Carry 300 A from a soldered land inside a power module to a busbar on top. Heights z are from the heat sink; y is measured from the busbar screw's axis, and x across the module.

The land is a 12 x 8 mm solder patch from y 0.5 to 8.5, its top at z 4.73. Chips stand at x ±8 on both sides. Above it a plastic screw well, 9.6 mm in diameter on the screw axis, comes down to z 17.5. The lid has a slot 14.6 x 1.7 mm centred at y 7.5, with its underside at z 21 and its pad at z 29, 22 mm long. The busbar seats at z 30.5 on an M6 screw, with a nut dropped into the pad beforehand.

The lid goes on from above after soldering. A bar may pull up with 100 N, and the lid can take part of that. Range −40 to 125 °C; 400,000 a year.

Current and solder call for copper, and the quantity suits a progressive die: ETP strip 1.5 mm thick, nickel plated. It fills the height between pad and busbar seat exactly.

The foot is 12 mm wide, 18 mm² for 300 A, and clears the chips by 2 mm. From it the strip rises, steps 9 mm sideways below the screw well and goes up at y 7.5. The step also gives the solder joint some spring. A 100 N pull bends the leg with 750 Nmm: 750 / 4.5 + 100 / 18 = 172 MPa, just under half-hard copper's yield of about 180 MPa.

Shoulders 19 mm wide and 4.5 mm high meet the lid's underside, so the lid shares a pull.

The lug is 14 mm wide and stays upright until the lid and nut are in. A notch of 0.6 mm radius at each edge sets the fold line. The hole is 6.5 x 8.5 mm, long along the strip, to take up error in the fold.

The part in FreeCAD (millimetres):

```python
"""Outer terminal. The origin is on the busbar screw's axis, at mid-thickness of the foot, 5.48 mm above the heat sink."""

import math
import FreeCAD as App
import Part
from FreeCAD import Vector

HEIGHT = 30.5
PITCH = 28
PLATE_T = 3
LEAD_IN = 0.3
WALL = 2
DECK_Z = 23
CEILING_Z = DECK_Z - WALL
PAD_Z = 29
TILE_T = 0.63
FOIL_T = 0.3
TILE_SOLDER_T = 0.3
FOOT_SOLDER_T = 0.2
BACK_Z = PLATE_T + TILE_SOLDER_T
FOIL_Z = BACK_Z + FOIL_T + TILE_T
COPPER_Z = FOIL_Z + FOIL_T
LUG_W, LUG_TIP, LUG_CHAMFER, LUG_HOLE_W, LUG_HOLE_L, NOTCH_R = 14, 7.8, 1, 6.5, 8.5, 0.6
STRIP_T, BEND_R = HEIGHT - PAD_Z, 1.2  # the lug fills its height over the pad, with no air under it
LEG_Y = 7.5
SHOULDER_W, SHOULDER_H = 19, 4.5  # bears under the lid when a busbar pulls
FOOT_W, FOOT_L, STEP_H, STEP_L = 12, 10, 8, 9  # foot and relief step
FOOT_Z, MID_R, RISER_Y = COPPER_Z + FOOT_SOLDER_T + STRIP_T / 2, BEND_R + STRIP_T / 2, LEG_Y - STEP_L
LUG_H, SHOULDER_Z = HEIGHT - FOOT_Z - STRIP_T / 2, CEILING_Z - FOOT_Z - SHOULDER_H / 2


def outline(corners):
    """Face with square corners, each given as (point, radius)."""
    edges = []
    last_end = None
    first_start = None
    for i, (corner, radius) in enumerate(corners):
        to_last = (corners[i - 1][0] - corner).normalize()
        to_next = (corners[(i + 1) % len(corners)][0] - corner).normalize()
        start = corner + to_last * radius
        end = corner + to_next * radius
        if last_end is None:
            first_start = start
        else:
            edges.append(Part.LineSegment(last_end, start).toShape())
        if radius:
            middle = corner + (to_last + to_next) * (radius * (1 - math.sqrt(0.5)))
            edges.append(Part.Arc(start, middle, end).toShape())
        last_end = end
    edges.append(Part.LineSegment(last_end, first_start).toShape())
    return Part.Face(Part.Wire(edges))


# Bent strip, drawn from the side
half_t = STRIP_T / 2
outer_r = BEND_R + STRIP_T
side = outline([(Vector(-SHOULDER_W / 2, y, z), r) for y, z, r in (
    (RISER_Y + FOOT_L, half_t, 0),
    (RISER_Y + half_t, half_t, BEND_R),
    (RISER_Y + half_t, STEP_H - half_t, BEND_R),
    (LEG_Y + half_t, STEP_H - half_t, outer_r),
    (LEG_Y + half_t, LUG_H + half_t, outer_r),
    (-LUG_TIP, LUG_H + half_t, 0),
    (-LUG_TIP, LUG_H - half_t, 0),
    (LEG_Y - half_t, LUG_H - half_t, BEND_R),
    (LEG_Y - half_t, STEP_H + half_t, BEND_R),
    (RISER_Y - half_t, STEP_H + half_t, outer_r),
    (RISER_Y - half_t, -half_t, outer_r),
    (RISER_Y + FOOT_L, -half_t, 0),
)])
strip = side.extrude(Vector(SHOULDER_W, 0, 0))

# Widths of foot, shoulder and lug, drawn from the front
shoulder_bottom = SHOULDER_Z - SHOULDER_H / 2
shoulder_top = SHOULDER_Z + SHOULDER_H / 2
front = outline([(Vector(x, -PITCH, z), r) for x, z, r in (
    (-FOOT_W / 2, -STRIP_T, 0),
    (FOOT_W / 2, -STRIP_T, 0),
    (FOOT_W / 2, shoulder_bottom, LEAD_IN),
    (SHOULDER_W / 2, shoulder_bottom, 0),
    (SHOULDER_W / 2, shoulder_top, 0),
    (LUG_W / 2, shoulder_top, LEAD_IN),
    (LUG_W / 2, HEIGHT, 0),
    (-LUG_W / 2, HEIGHT, 0),
    (-LUG_W / 2, shoulder_top, LEAD_IN),
    (-SHOULDER_W / 2, shoulder_top, 0),
    (-SHOULDER_W / 2, shoulder_bottom, 0),
    (-FOOT_W / 2, shoulder_bottom, LEAD_IN),
)])
terminal = strip.common(front.extrude(Vector(0, 2 * PITCH, 0))).removeSplitter()

tip_edges = [e for e in terminal.Edges
             if abs(e.CenterOfMass.y + LUG_TIP) < 1e-3
             and abs(abs(e.CenterOfMass.x) - LUG_W / 2) < 1e-3]
terminal = terminal.makeChamfer(LUG_CHAMFER, tip_edges)

hole_r = LUG_HOLE_W / 2
hole_y = LUG_HOLE_L / 2 - hole_r
hole_z = LUG_H - STRIP_T
hole = Part.Face(Part.Wire([
    Part.LineSegment(Vector(hole_r, -hole_y, hole_z), Vector(hole_r, hole_y, hole_z)).toShape(),
    Part.Arc(Vector(hole_r, hole_y, hole_z), Vector(0, LUG_HOLE_L / 2, hole_z),
             Vector(-hole_r, hole_y, hole_z)).toShape(),
    Part.LineSegment(Vector(-hole_r, hole_y, hole_z), Vector(-hole_r, -hole_y, hole_z)).toShape(),
    Part.Arc(Vector(-hole_r, -hole_y, hole_z), Vector(0, -LUG_HOLE_L / 2, hole_z),
             Vector(hole_r, -hole_y, hole_z)).toShape(),
])).extrude(Vector(0, 0, 2 * STRIP_T))

# A notch at each end sets the line of the fold
notches = [Part.makeCylinder(NOTCH_R, MID_R + STRIP_T,
                             Vector(x, LEG_Y - MID_R, LUG_H - MID_R), Vector(0, 1, 1))
           for x in (-LUG_W / 2, LUG_W / 2)]

result = terminal.cut([hole] + notches).removeSplitter()
Part.show(result)
```
